Background: the turning top of a robot's base, between main bearing and turret. It also keeps carton dust out of a greased gear well.

Heights are from the housing's top face; angles are about the turning axis.
- Housing: well of Ø116.
- Bearing: outer ring Ø90, top at +3, end face from Ø77 outward.
- Ring gear: Ø107, top at +0.7; below -6 its teeth reach Ø112. Six M4 threads on Ø99, from 15° in steps of 60°. Its screws must clamp the bearing's outer ring.
- In the middle, fixed parts: Ø70 up to +6, Ø48 up to +8. Cables rise through them.
- Turret plate: underside at +16. Four M6 screws from above on Ø102 at 60°, 120°, 240° and 300°; Ø5 dowels on Ø102 at 90° and 270°.
- Screws enter the plate from below outside Ø121.
- Torque 34 N m; tilting moment about 50 N m.
- 200 a year.

I turn the table from C45. Steel keeps its fit on the steel bearing as both warm up.

A recess of Ø90, 2 mm deep, centres it on the bearing's outer ring. The underside then stays 0.3 mm off the ring gear, so the six sunk M4 screws clamp the bearing. Inside, a Ø82 room clears the fixed Ø70 flange by 2 mm in height, and a Ø62 bore passes the cables.

Against dust, a skirt hangs 4 mm into the well. It is Ø115.2 outside, 0.4 mm off the wall, and Ø109 inside, 1 mm off the gear's neck. A Ø120 brim runs 0.5 mm above the housing, still inside the screws beneath the plate. Seat and skirt are turned in one chucking, so that the narrow gap stays even.

The 15 mm body gives the M6 screws full threads.

The part in build123d (millimetres):

```python
"""Output table. z = 0 is the underside of its body, 1 mm above the housing's top face.

HOUSING_H, BOSS_TOP, TABLE_Z and TABLE_TOP are heights from the housing's foot.
"""

import math
from typing import NamedTuple
from build123d import *

DOWN = (0, 0, -1)


def polar(r, angle, about=(0, 0)):
    return about[0] + r * math.cos(math.radians(angle)), about[1] + r * math.sin(math.radians(angle))


def spaced(count, first=0):
    return [first + 360 * k / count for k in range(count)]


def ring(pcd, angles, z, about=(0, 0)):
    return [(*polar(pcd / 2, a, about), z) for a in angles]


PITCH = {2.5: 0.45, 3: 0.5, 4: 0.7, 5: 0.8, 6: 1, 8: 1.25, 25: 1.5}  # M25 is a fine thread
TAP_DRILL = {2.5: 2.05, 3: 2.5, 4: 3.3, 5: 4.2, 6: 5, 8: 6.8}
CLEARANCE = {2.5: 2.9, 3: 3.4, 4: 4.5, 5: 5.5, 6: 6.6, 8: 9}
COUNTERBORE = {2.5: 5, 3: 6, 4: 8, 6: 11, 8: 16}
DRILL_POINT = 140
RUN_OUT = 2.5  # pitches that the drill goes past a blind thread
REAMING, REAM_RUN_OUT = 0.2, 1.5
GUIDE_D = 8
GUIDE_LEAD = 0.2


class Holes(NamedTuple):
    """A pattern of like holes: their mouths, the way into the metal, and the depth of the full diameter."""
    kind: str
    size: float
    depth: float
    at: list
    way: tuple = DOWN
    through: bool = True
    sink: float = 0
    guide: float = 0
    lip: float = 0  # chamfer on a counterbore's edge

    @property
    def d(self):
        return CLEARANCE[self.size] if self.kind == "clear" else self.size

    @property
    def drill(self):
        if self.kind == "tap":
            return TAP_DRILL[self.size]
        return round(self.size - REAMING, 1) if self.kind == "ream" else self.d

    @property
    def drilled(self):
        return self.depth + (0 if self.through else RUN_OUT * PITCH[self.size] if self.kind == "tap" else REAM_RUN_OUT)

    @property
    def point(self):
        return self.drill / 2 / math.tan(math.radians(DRILL_POINT / 2))

    def seats(self, lift=0):
        """Where the screws' heads bear."""
        way = Vector(self.way)
        return [Plane(Vector(p) + way * (self.sink - lift), z_dir=-way).location for p in self.at]

    def threads(self):
        along = lambda p, depth: list(Vector(p) + Vector(self.way) * depth)
        return [{"male": False, "d": self.size, "pitch": PITCH[self.size], "from": along(p, self.guide), "to": along(p, self.depth)}
                for p in self.at if self.kind == "tap"]


def tapped_through(size, depth, at, way=DOWN):
    return Holes("tap", size, depth, at, way)


def clearance(size, depth, at, way=DOWN, sink=0, lip=0):
    return Holes("clear", size, depth, at, way, sink=sink, lip=lip)


def reamed(d, depth, at, way=DOWN, through=False):
    return Holes("ream", d, depth, at, way, through)


LEAD, SMALL_LEAD = 0.5, 0.3  # lead-in of seats and spigots, and of thin ones
DOWEL_GRIP = 0.02


class Bearing(NamedTuple):
    bore: float
    outside: float
    width: float
    flange: float = 0
    lip: float = 0
    grip: float = 0  # off the middle of its seat's tolerance

    @property
    def seat(self):
        return round(self.outside - self.grip, 3)


TABLE_BEARING = Bearing(60, 90, 13, grip=0.02)  # sealed cross roller RB6013UU; both rings are clamped endwise
HOUSING_H = 74
WELL_D = 116
BOSS_TOP = 64
RING_LIP_D = 82
RING_PCD = 99
TABLE_D, TABLE_BORE, TABLE_Z, TABLE_TOP, TABLE_ROOM, TABLE_PCD = 114, 62, 75, 90, 7, 102
BRIM_D, BRIM_Z, BRIM_T = 120, HOUSING_H + 0.5 - TABLE_Z, 1.5  # brim and skirt make a labyrinth over the gear well
SKIRT_D, SKIRT_BORE, SKIRT_L = WELL_D - 0.8, 109, 5
TABLE_T = TABLE_TOP - TABLE_Z
RING_AT, TABLE_SCREWS_AT, TABLE_DOWELS_AT = spaced(6, 15), (60, 120, 240, 300), (90, 270)
TABLE_HOLES = [clearance(4, TABLE_T, ring(RING_PCD, RING_AT, TABLE_T), sink=4.5),
               tapped_through(6, TABLE_T, ring(TABLE_PCD, TABLE_SCREWS_AT, TABLE_T)),
               reamed(5 - DOWEL_GRIP, 7, ring(TABLE_PCD, TABLE_DOWELS_AT, TABLE_T))]


def cut_holes(*patterns):
    """Drills, counterbores, taps or reams each pattern in the part that is being built."""
    for h in patterns:
        half = [(0, 0), (h.d / 2, 0), (h.d / 2, -h.depth), (0, -h.depth)]
        if h.sink:
            r = COUNTERBORE[h.size] / 2
            half[1:2] = dict.fromkeys([(r + h.lip, 0), (r, -h.lip), (r, -h.sink), (h.d / 2, -h.sink)])
        if h.guide:
            half[1:2] = dict.fromkeys([(GUIDE_D / 2 + GUIDE_LEAD, 0), (GUIDE_D / 2, -GUIDE_LEAD), (GUIDE_D / 2, -h.guide), (h.d / 2, -h.guide)])
        if not h.through:
            half[-1:] = [(h.drill / 2, -h.depth), (h.drill / 2, -h.drilled), (0, -h.drilled - h.point)]
        tool = Solid.revolve(Face(Wire.make_polygon([(r, 0, z) for r, z in half])), 360, Axis.Z)
        with Locations(*h.seats(h.sink)):
            add(tool, mode=Mode.SUBTRACT)


def chamfered(*corners):
    """The points of a half section (r, z); a third figure chamfers that corner."""
    points = []
    for before, corner, after in zip(corners[-1:] + corners[:-1], corners, corners[1:] + corners[:1]):
        here = Vector(corner[:2])
        ends = [here + (Vector(p[:2]) - here).normalized() * corner[2] for p in (before, after)] if len(corner) > 2 else [here]
        points += [(p.X, p.Y) for p in ends]
    return points


def section(points):
    """A half section, ready to be revolved about Z."""
    with BuildSketch(Plane.XZ) as half:
        Polygon(*points, align=None)
    return half.sketch


TABLE_SEAT = BOSS_TOP + TABLE_BEARING.width - TABLE_Z
TABLE_SECTION = chamfered((TABLE_BEARING.outside / 2, 0, LEAD), (SKIRT_BORE / 2, 0), (SKIRT_BORE / 2, -SKIRT_L, LEAD),
                          (SKIRT_D / 2, -SKIRT_L, LEAD), (SKIRT_D / 2, BRIM_Z), (BRIM_D / 2, BRIM_Z, SMALL_LEAD),
                          (BRIM_D / 2, BRIM_Z + BRIM_T, SMALL_LEAD), (TABLE_D / 2, BRIM_Z + BRIM_T), (TABLE_D / 2, TABLE_T, LEAD),
                          (TABLE_BORE / 2, TABLE_T, LEAD), (TABLE_BORE / 2, TABLE_ROOM, LEAD),
                          (RING_LIP_D / 2, TABLE_ROOM), (RING_LIP_D / 2, TABLE_SEAT), (TABLE_BEARING.outside / 2, TABLE_SEAT))

with BuildPart() as p:
    revolve(section(TABLE_SECTION), Axis.Z)
    cut_holes(*TABLE_HOLES)

result = p.part
```
